- Closes a knee damper's hollow piston and extends it as a second rod, so that the rods displace no oil.
- Datum: the piston's end face. Going in: a 20.2 mm pilot bore 3 mm long, then an M20 × 1 thread; the chamber begins 10 mm in.
- The cylinder bore is 24 mm. The opposite rod is 10 mm, and this one runs in a cap with 10 mm guide and seals, 14.5 mm long overall.
- The gap from this part's outer face to the cap ranges from 1 to 58 mm.
- Three 4 × 8 mm valve cartridges must pass oil between the chamber and the outside: two outward, one inward.
- Inside the rod: 14 mm of oil, a 5 mm plunger in a 7 mm bore, a spring 57 mm long and an M8 × 0.75 vent screw 5 mm long.
- Oil outside reaches 23 MPa.
- Five a year.

Rod and lid are one piece of 42CrMo4, so the only screwed joint between the seals is the lid's thread in the piston. Anaerobic compound must seal and lock it, because the spanner flats break the metal seat under the head, and a leak there would bypass the shut valve. The part is turned, then rod and pilot are ground in one holding to keep both rods in line, and the rod is chromed.

The rod matches the other at 10 mm. It is 73 mm long: 58 mm of gap and 14.5 mm of cap leave 0.5 mm at the end. Its 7 mm reservoir bore opens to the chamber through a 4 mm hole. The wall is 1.5 mm, and 23 MPa outside gives about 91 MPa.

The head is 6 mm thick. Three stepped valve holes lie 7.2 mm from the axis, 0.2 mm clear of the rod and 0.9 mm inside the pilot. Outside pressure holds each cartridge on its shoulder. Two flats, 20 mm across, take a spanner.

CAD program (CadQuery, mm):

```python
"""Piston lid. Screws into the piston on a pilot. It is one piece with the dummy rod, which is as thick as the working rod and holds the oil's reservoir, open to the piston's chamber.
z = 0 is its inner face, where the chamber begins; z points outward, and the piston's end face lies at z = 10."""

import math
import cadquery as cq

PLAY = 0.04
BORE = 24
ROD_D = 10
DUMMY_L = 73
DUMMY_END_D = 9.4
PISTON_D = 22.4
PISTON_H = 38
CHAMBER_H = 18
SPANNER_FLATS = 20
LID_THREAD = 20
LID_THREAD_L = 5.5
LID_RELIEF_D = 18.6
LID_RELIEF_W = 1.5
LID_PILOT_D = 20.2
LID_HEAD_T = 6
CHECK_D, CHECK_L, CHECK_AT, CHECK_HOLE, CHECK_ANGLES, RELIEF_ANGLE = 4, 8, 7.2, 2.6, (0, 180), 60
RESERVE_D = 7
RESERVE_Z = 8
RESERVE_WAY = 4
VENT_THREAD = 8
VENT_PITCH = 0.75
VENT_TAPPED = 6
VENT_CORE_L = 7.5


def polar(r, angle):
    return r * math.cos(math.radians(angle)), r * math.sin(math.radians(angle))


LID_SEAT = (PISTON_H - CHAMBER_H) / 2
LID_H = LID_SEAT + LID_HEAD_T
DUMMY_END = LID_H + DUMMY_L


def half_section(*points):
    """The half section of a turned piece from (diameter, z)."""
    return cq.Workplane("XZ").polyline([(d / 2, z) for d, z in points]).close()


def valve_seats(body, z, thick):
    """In the wall under z. The working pressure is outside the piston, and holds each valve on its shoulder."""
    return (
        body.copyWorkplane(cq.Workplane("XY", origin=(0, 0, z)))
        .pushPoints([polar(CHECK_AT, a) for a in (*CHECK_ANGLES, RELIEF_ANGLE)])
        .cboreHole(CHECK_HOLE, CHECK_D, CHECK_L, depth=thick)
    )


def spanner_flats(body, z0, z1):
    y = (SPANNER_FLATS + BORE) / 2
    waste = (
        cq.Workplane("XY", origin=(0, 0, z0))
        .pushPoints([(0, y), (0, -y)])
        .rect(2 * BORE, BORE)
        .extrude(z1 - z0)
    )
    return body.cut(waste)


rod, pilot, core, mouth = ROD_D - PLAY, LID_PILOT_D - PLAY / 2, VENT_THREAD - VENT_PITCH, DUMMY_END - VENT_CORE_L
lid = half_section(
    (RESERVE_WAY, 0),
    (LID_RELIEF_D, 0),
    (LID_THREAD, 0.7),
    (LID_THREAD, LID_THREAD_L),
    (LID_RELIEF_D, LID_THREAD_L),
    (LID_RELIEF_D, LID_THREAD_L + LID_RELIEF_W),
    (pilot, LID_THREAD_L + LID_RELIEF_W),
    (pilot, LID_SEAT),
    (PISTON_D, LID_SEAT),
    (PISTON_D, LID_H - 0.3),
    (PISTON_D - 0.6, LID_H),
    (rod, LID_H),
    (rod, DUMMY_END - 1),
    (DUMMY_END_D, DUMMY_END),
    (VENT_THREAD, DUMMY_END),
    (VENT_THREAD, DUMMY_END - VENT_TAPPED),
    (core, DUMMY_END - VENT_TAPPED),
    (core, mouth),
    (RESERVE_D, mouth - 0.5),
    (RESERVE_D, RESERVE_Z),
    (RESERVE_WAY, RESERVE_Z),
).revolve(360, (0, 0), (0, 1))
lid = valve_seats(lid, LID_H, LID_H)
lid = spanner_flats(lid, LID_SEAT, LID_H)

result = lid
```
